This piece carries a robot arm on its mounting plate. Datum: the plate's top, on the arm's vertical axis.

- Below: four M8 threads on a 176 mm circle at 45°, and two 8 mm dowels, 8 mm proud, on the same circle at 90° and 270°. The bolts go in from above with the arm in place.
- Above: the first joint's spigot, 133.9 mm across, its end face 86 mm up. That face has eleven M6 threads on a 123 mm circle at 30° steps, and at 0° a notch for a 3 mm dowel. The joint's body, 160 mm across, turns from 105 mm up.
- Side: an M20 cable socket with a 25 mm collar, 36 mm up at 152°. It reaches 24 mm inward, and its harness rises through the middle.

The arm tilts and twists the piece with up to 420 N m each. Halls with dust and splashes. 400 a year.

The piece is a bell: wide at the bolts, narrow at the joint, hollow for the cable. That suits a sand casting in A356, turned and drilled where it mates, then powder coated.

The spigot sits in a 134 mm bore on a 10 mm web. The M6 screws come through the web from below, so the open underside is 141 mm wide or more, and the web has a 100 mm hole for the harness.

The rim is 198 mm across. If the arm tilts about its edge, the two far bolts lie 161 mm away and take 420 / (2 x 0.161) = 1300 N each, little for M8. Their heads sit in 16 mm pockets, open above, on 12 mm of metal.

Behind the pockets' floors the side wall falls to 3.7 mm in four short spots. All round, it is thinnest under the web, about 6.4 mm. There 420 N m gives 420,000 / (π x 76.7² x 6.4) = 3.55 MPa.

One dowel hole is round and the other a slot along the line between them, so the pair locates without binding. A milled flat seats the cable socket.

The model, in build123d:

```python
"""Foot."""

import math
from build123d import *

class Sizes:
    """A set of named sizes."""

    def __init__(self, **sizes):
        self.__dict__.update(sizes)


ARM_Y = 325  # the foot's place in the whole machine; the model itself stands on the plate's top, about the arm's vertical axis
SHOULDER_HEIGHT = 202  # mounting plate's top to the second joint's axis
UPPER_ARM = 625  # J2 to J3
FOREARM = 555  # J3 to J4
JOINT_GAP = 1  # between a housing and the link that turns against it
YAW, UPPER_LEAN, FORE_LEAN, WRIST_LEAN, WRIST_YAW, TOOL_ROLL = -8.5, 23.3, 114.5, 18, 52, 160
CLEAR = {2: 2.4, 3: 3.4, 4: 4.5, 5: 5.5, 6: 6.6, 8: 9}  # clearance holes
PIN = 3
PRESS = 0.02  # the hole that holds a dowel is reamed this much under it
SLOT_PLAY = 1.5  # a dowel that only clocks a piece lies in a slot, which is this much longer than wide
LEAD = 0.5  # lead-in chamfers
STOCK = 2  # machining stock on castings
SOCKET_L = Sizes(outer=150, bore=134, spigot=18, inner=113, m=6, screw=16, count=12, lip=2, band=17, band_t=1.5)
SOCKET_M = Sizes(outer=122, bore=108, spigot=15, inner=89, m=5, screw=16, count=10, lip=2, band=14, band_t=1.5)
SOCKET_F = Sizes(outer=110, bore=96, spigot=15, inner=77, m=5, screw=16, count=10, lip=2, band=14, band_t=1.5)
SOCKET_S = Sizes(outer=88, bore=77, spigot=12, inner=63, m=4, screw=12, count=8, lip=1.5, band=11, band_t=1.2)
GEAR_32 = Sizes(size=32, od=147, flange=11, pcd=132, m=5, body=115, depth=32.5, out=25, input=39.5, bore=36, shaft=44, out_d=97, out_pcd=72,
                in_d=54, in_pcd=45, in_m=4, series="high-torque ", ratio=120, rated=178, mean=281, peak=459, grams=(3060, 900, 400))
GEAR_25 = Sizes(size=25, od=115, flange=9, pcd=102, m=4, body=90, depth=27.5, out=21, input=33.5, bore=29, shaft=35, out_d=76, out_pcd=57,
                in_d=42, in_pcd=35.5, in_m=3, series="high-torque ", ratio=100, rated=87, mean=140, peak=204, grams=(1428, 420, 200))
GEAR_17 = Sizes(size=17, od=84, flange=7, pcd=74, m=3, body=64, depth=28.5, out=20, input=35.5, bore=19, shaft=24, out_d=54, out_pcd=40,
                in_d=32, in_pcd=25.5, in_m=3, series="", ratio=100, rated=24, mean=39, peak=54, grams=(680, 200, 120))
EFFICIENCY = 0.7
MOTOR_100 = Sizes(od=100, stack=20, ends=6, gap_d=75, bore=62, rim=2.5, slots=24, poles=28, torque=3.2, per_amp=0.143, lead=5, lead_r=44, way=(13, 10), grams=(339, 270, 224))
MOTOR_85 = Sizes(od=85, stack=13, ends=5.5, gap_d=63, bore=51, rim=2.2, slots=18, poles=20, torque=1.4, per_amp=0.14, lead=4, lead_r=38.4, way=(9, 6), grams=(164, 168, 120))
MOTOR_60 = Sizes(od=60, stack=10, ends=4.5, gap_d=43, bore=33, rim=1.8, slots=18, poles=20, torque=0.5, per_amp=0.11, lead=3, lead_r=26.7, way=(9, 6), grams=(68, 70, 54))
BRAKE_3 = Sizes(od=80, length=21, pcd=72, screw=25, torque=3, watts=8, grams=(430, 55))
BRAKE_2 = Sizes(od=72, length=16, pcd=64, screw=20, torque=2, watts=8, grams=(270, 38))
BRAKE_06 = Sizes(od=50, length=12, pcd=43, screw=16, torque=0.6, watts=4, grams=(105, 15))
RING_WIDTH = 4
RING_HUB = Sizes(long=4, wall=2.5, m=2.5, screw=3)  # of a motor's ring, with a set screw on one of the shaft's flats
RING_FOOT = 0.5  # under an output ring, which bears on its bearing's inner ring alone
HUB = 4
PLATE_T, BOARD_T = 4, 1.6  # an end shield's plate, as wide as its bearing; servo board
SHIELD_L = Sizes(d=95, bore=82, high=30, window=30, rib=(6, 50), rib_x=-35.5, anchor_x=51.5, screw=40, bearing=(20, 27, PLATE_T), code=6704, nut=(24, 3), pitch=1)
SHIELD_S = Sizes(d=69, bore=55, high=20, window=24, rib=(4, 32), rib_x=-25, anchor_x=35.5, screw=30, bearing=(12, 18, PLATE_T), code=6701, nut=(14, 2), pitch=0.75)
BOARD_PILLAR = 12
NECK_PLAY = 0.4
BOARD_L = Sizes(name="Large", size="Large", shield=SHIELD_L, d=104, hole=30, pillar_r=44, ring=44, tie_r=20, amps=(21, 35), flats={0: 42, 90: 44, 180: 44}, sockets={
    "port power": ("XT30", 0, 39, -8, 1), "port bus": ("GH4", 0, 42, 8, 1), "motor": ("MR60", 180, 44, 0, 1),
    "tube power": ("XT30", 270, 22.5, -3, -1), "tube bus": ("GH4", 45, 22.5, 0, -1),
    "brake": ("GH2", 90, 44, -13, 1), "output encoder": ("SH6", 90, 44, 0, 1), "motor encoder": ("SH6", 90, 44, 13, 1)})
BOARD_S = Sizes(name="Small", size="Small", shield=SHIELD_S, d=78, hole=18, pillar_r=31, ring=30, tie_r=14, amps=(5, 8), flats={0: 29, 90: 31, 180: 31}, sockets={
    "port power": ("Micro-Fit 2", 0, 25.5, -6, 1), "port bus": ("GH4", 0, 28, 6, 1), "motor": ("Micro-Fit 3", 180, 29, 0, 1),
    "tube power": ("Micro-Fit 2", 270, 16.5, -2, -1), "tube bus": ("GH4", 45, 16.5, 0, -1),
    "brake": ("GH2", 90, 31, -10.5, 1), "output encoder": ("SH6", 90, 31, 0, 1), "motor encoder": ("SH6", 90, 31, 10.5, 1)})


def variant(board, sockets, **sizes):
    """A board of the same outline with other sockets; None leaves one off."""
    return Sizes(**{**vars(board), **sizes, "sockets": {use: socket for use, socket in {**board.sockets, **sockets}.items() if socket}})


BOARD_M = variant(BOARD_L, {"motor": ("MR30", 180, 41, 0, 1), "tube power": ("Micro-Fit 2", *BOARD_L.sockets["tube power"][1:])}, name="Medium", amps=(15, 25))
BOARD_END = variant(BOARD_S, {"tube power": None, "tube bus": None, "tool": ("GH4", 270, 20, 0, -1)}, name="End")


def module(**sizes):
    """A joint's sizes, with the heights of its stack above the reducer's seat."""
    j = Sizes(**sizes)
    j.face = j.front + JOINT_GAP  # the next link begins this far before the seat
    j.rotor_z = j.gear.input + 1
    j.stator_z = j.rotor_z + 2
    j.hub_z = j.gear.input + j.hub
    j.wall_z = j.back - j.rear_wall
    j.plate_z = j.back + j.board.shield.high
    j.motor_ring_z = j.plate_z - 0.5 - RING_WIDTH - RING_HUB.long
    j.output_ring_z = j.plate_z + PLATE_T
    j.nut_z = j.output_ring_z + RING_FOOT + RING_WIDTH
    j.board_z = j.plate_z + PLATE_T + BOARD_PILLAR
    j.boss_z = j.board_z + BOARD_T + j.pillar
    j.tube_from, j.tube_to = -j.gear.out - j.web - HUB, j.nut_z + j.board.shield.nut[1] + 1
    j.tail, j.ring_bore, j.flats, j.tube_seat = j.bearing[0] - 0.2, j.bearing[0] - 1, j.bearing[0] - 1.2, j.tube - 0.4
    j.neck = j.d - 2 * (j.cover_wall + NECK_PLAY)
    lasting, peak = (amps * j.motor.per_amp for amps in j.board.amps)
    j.rated = min(j.gear.mean, round(min(j.motor.torque, lasting) * j.gear.ratio * EFFICIENCY))
    j.peak = min(j.gear.peak, round(peak * j.gear.ratio * EFFICIENCY))
    return j


LARGE = module(name="Large", d=160, front=23, port_z=74, port=116, socket=SOCKET_L, seam=153, cover=18, skirt=7, edge=26, blend=6,
               wall=5, cover_wall=2.6, collar=145, ring=14, seal=(151, 141, 5), gear=GEAR_32, motor=MOTOR_100, brake=BRAKE_3, board=BOARD_L,
               carrier_flange=5, pilot=121, can=108, back=79.5, rear_wall=9, hub=26, bearing=(25, 37, 7), shaft_bore=21.5, tube=20, tube_wall=1.5,
               tube_stock=25, web=9, gear_screw=25, output_screw=16, pillar=30, run=58, speed=120)
MEDIUM = module(name="Medium", d=130, front=19, port_z=59, port=86, socket=SOCKET_M, seam=123, cover=18, skirt=7, edge=22, blend=4,
                wall=4.5, cover_wall=2.4, collar=116, ring=11, seal=(122, 114, 4), gear=GEAR_25, motor=MOTOR_85, brake=BRAKE_2, board=BOARD_M,
                carrier_flange=4, pilot=95, can=94, back=67, rear_wall=8.5, hub=21, bearing=(25, 37, 7), shaft_bore=21.5, tube=20, tube_wall=1.5,
                tube_stock=25, web=7, gear_screw=20, output_screw=12, pillar=20, run=54, speed=150)
SMALL = module(name="Small", d=94, front=18, port_z=42, port=68, socket=SOCKET_S, seam=90, cover=26, skirt=7, edge=20, blend=3,
               wall=4, cover_wall=2.2, collar=81.5, ring=9, seal=(87, 81, 4), gear=GEAR_17, motor=MOTOR_60, brake=BRAKE_06, board=BOARD_S,
               carrier_flange=3, pilot=68, can=67, back=62, rear_wall=6.5, hub=16, bearing=(17, 26, 5), shaft_bore=13.5, tube=12, tube_wall=1,
               tube_stock=16, web=6, gear_screw=16, output_screw=10, pillar=10, run=37.5, speed=180)
FOOT_SOCKET = SHOULDER_HEIGHT - LARGE.port_z - LARGE.face  # height at which J1's spigot begins
FOOT_TOP, FOOT_FLOOR = FOOT_SOCKET - 0.5, FOOT_SOCKET - SOCKET_L.spigot
FOOT_D, FOOT_RIM, FOOT_NECK = 198, 14, 158
FOOT_FLARE = ((95.5, 19), (87, 30), (82, 43), (80.2, 58))  # radius, height
FOOT_WEB, FOOT_WEB_BORE, FOOT_INSIDE, FOOT_MOUTH = 10, 100, 147, 158
FOOT_PCD, FOOT_POCKET, FOOT_SEAT = 176, 16, 12  # four M8 at 45 degrees
FOOT_PIN, FOOT_PIN_DEPTH = 8, 9  # two dowels on the same circle
J1_PCD = 123
J1_M = 6
INLET_ANGLE, INLET_Z, INLET_R, INLET_M, INLET_SPOT = 152, 36, 80, 20, 28  # the arm's connector
ELBOW = Sizes(face=85, end=90, bend=66)  # from the corner to each socket, and the centre line's radius
DECK_Z = 850
UP = (Align.CENTER, Align.CENTER, Align.MIN)
DOWN = (Align.CENTER, Align.CENTER, Align.MAX)


def section(points):
    """Half a section to revolve about z, from corners (radius, height)."""
    with BuildSketch(Plane.XZ) as sketch:
        with BuildLine():
            Polyline(*points, close=True)
        make_face()
    return sketch.sketch


def polar(r, angle):
    return r * math.cos(math.radians(angle)), r * math.sin(math.radians(angle))


def circle_of(pcd, count, start=0):
    return [polar(pcd / 2, start + 360 * k / count) for k in range(count)]


def radial(r, z, angle):
    """A place on a round face, with its z pointing outward."""
    return Rot(0, 0, angle) * Pos(r, 0, z) * Rot(0, 90, 0)


def j1_points():
    return circle_of(J1_PCD, SOCKET_L.count)[1:]


def port_frame(j):
    """The mouth of a housing's side socket."""
    return Location(Plane((j.port, 0, j.port_z), x_dir=(0, 0, 1), z_dir=(1, 0, 0)))


ELBOW_MOUTHS = ((Location(Plane((0, ELBOW.face, 0), x_dir=(0, 0, -1), z_dir=(0, 1, 0))), SOCKET_M),
                (Location(Plane((0, 0, ELBOW.end), x_dir=(0, -1, 0), z_dir=(0, 0, 1))), SOCKET_F))


def foot_outside(past=0):
    """Half the foot's outer section; its sides lean in for the draw."""
    rim, lean = (FOOT_D / 2 - 0.5, FOOT_RIM), 0.026 * past
    with BuildSketch(Plane.XZ) as outside:
        with BuildLine():
            Spline(rim, *FOOT_FLARE, tangents=((-0.3, 1), (-0.03, 1)))
            Polyline(FOOT_FLARE[-1], (FOOT_NECK / 2 - lean, FOOT_TOP + past), (0, FOOT_TOP + past), (0, -past), (FOOT_D / 2 + lean, -past), rim)
        make_face()
    return outside.sketch


def foot_bolts():
    return circle_of(FOOT_PCD, 4, 45)


def foot_pins():
    return circle_of(FOOT_PCD, 2, 90)


def inlet_frame():
    return radial(INLET_R, INLET_Z, INLET_ANGLE)


BASE = Pos(0, ARM_Y, DECK_Z)
SHOULDER_OFFSET = LARGE.port + LARGE.face + LARGE.port_z
ELBOW_OFFSET = MEDIUM.port_z + MEDIUM.face + ELBOW.face
WRIST_OFFSET = SMALL.port_z + SMALL.face + SMALL.port
TURRET = BASE * Rot(0, 0, YAW)
UPPER = TURRET * Pos(0, SHOULDER_OFFSET, SHOULDER_HEIGHT) * Rot(0, UPPER_LEAN, 0)
FORE = UPPER * Pos(0, -ELBOW_OFFSET, UPPER_ARM) * Rot(0, FORE_LEAN - UPPER_LEAN, 0)
WRIST_1 = FORE * Pos(0, WRIST_OFFSET, FOREARM) * Rot(0, WRIST_LEAN - FORE_LEAN, 0)
WRIST_2 = WRIST_1 * Pos(0, 0, WRIST_OFFSET) * Rot(0, 0, WRIST_YAW)


def joint(name, j, link, crossing, output, port, case, driven, board=None):
    """A module in its link, where its two axes cross; its housing belongs to the body case, its output to the body driven."""
    at = link * Location(Plane(crossing, x_dir=port, z_dir=-Vector(output))) * Pos(0, 0, -j.port_z)
    return Sizes(name=name, j=j, board=board or j.board, at=at, port=at * port_frame(j), case=case, driven=driven, rotor=f"{name} rotor")


J1 = joint("J1", LARGE, TURRET, (0, 0, SHOULDER_HEIGHT), (0, 0, -1), (0, 1, 0), "shoulder", "cabinet")
J2 = joint("J2", LARGE, UPPER, (0, 0, 0), (0, -1, 0), (0, 0, 1), "upper arm", "shoulder")
J3 = joint("J3", MEDIUM, UPPER, (0, 0, UPPER_ARM), (0, -1, 0), (0, 0, -1), "upper arm", "forearm")
J4 = joint("J4", SMALL, FORE, (0, 0, FOREARM), (0, 1, 0), (0, 0, -1), "forearm", "wrist 1")
J5 = joint("J5", SMALL, WRIST_1, (0, 0, 0), (0, 0, 1), (0, -1, 0), "wrist 1", "wrist 2")
J6 = joint("J6", SMALL, WRIST_2, (0, 0, 0), (1, 0, 0), (0, 0, -1), "wrist 2", "flange", BOARD_END)
JOINTS = (J1, J2, J3, J4, J5, J6)
ELBOW_IN, ELBOW_OUT = (FORE * mouth for mouth, _ in ELBOW_MOUTHS)
TOOL_AT = J6.at * Pos(0, 0, -SMALL.face) * Rot(0, 0, TOOL_ROLL)
for each, mouth in zip(JOINTS, (BASE * Pos(0, 0, FOOT_SOCKET), J1.port, ELBOW_IN, J5.port, J6.port, TOOL_AT)):
    each.out = mouth * Pos(0, 0, each.j.face)

under, bore = FOOT_FLOOR - FOOT_WEB, SOCKET_L.bore / 2
with BuildPart() as foot:
    revolve(foot_outside(), Axis.Z)
    revolve(section([(0, 0), (FOOT_MOUTH / 2, 0), (FOOT_INSIDE / 2, 24), (FOOT_INSIDE / 2, under - 5), (FOOT_INSIDE / 2 - 3, under - STOCK),
                     (FOOT_INSIDE / 2 - 3, under), (FOOT_WEB_BORE / 2, under), (FOOT_WEB_BORE / 2, FOOT_FLOOR), (bore, FOOT_FLOOR),
                     (bore, FOOT_TOP - LEAD), (bore + LEAD, FOOT_TOP), (0, FOOT_TOP)]), Axis.Z, mode=Mode.SUBTRACT)
    with Locations(*[(x, y, FOOT_FLOOR) for x, y in j1_points()]):
        Cylinder(CLEAR[J1_M] / 2, FOOT_WEB, align=DOWN, mode=Mode.SUBTRACT)
    with Locations((J1_PCD / 2, 0, FOOT_FLOOR)):
        Cylinder((PIN - PRESS) / 2, FOOT_WEB, align=DOWN, mode=Mode.SUBTRACT)
    with Locations(*[(x, y, FOOT_SEAT) for x, y in foot_bolts()]):
        Cylinder(CLEAR[8] / 2, FOOT_SEAT, align=DOWN, mode=Mode.SUBTRACT)
        Cylinder(FOOT_POCKET / 2, FOOT_TOP, align=UP, mode=Mode.SUBTRACT)
    with BuildSketch():
        with Locations(foot_pins()[0]):
            Circle(FOOT_PIN / 2)
        with Locations(foot_pins()[1]):
            SlotCenterToCenter(SLOT_PLAY, FOOT_PIN, rotation=90)
    extrude(amount=FOOT_PIN_DEPTH, mode=Mode.SUBTRACT)
    with Locations(inlet_frame()):
        Cylinder(INLET_SPOT / 2, 20, align=UP, mode=Mode.SUBTRACT)
        Cylinder(INLET_M / 2, 14, align=DOWN, mode=Mode.SUBTRACT)

result = foot.part
```
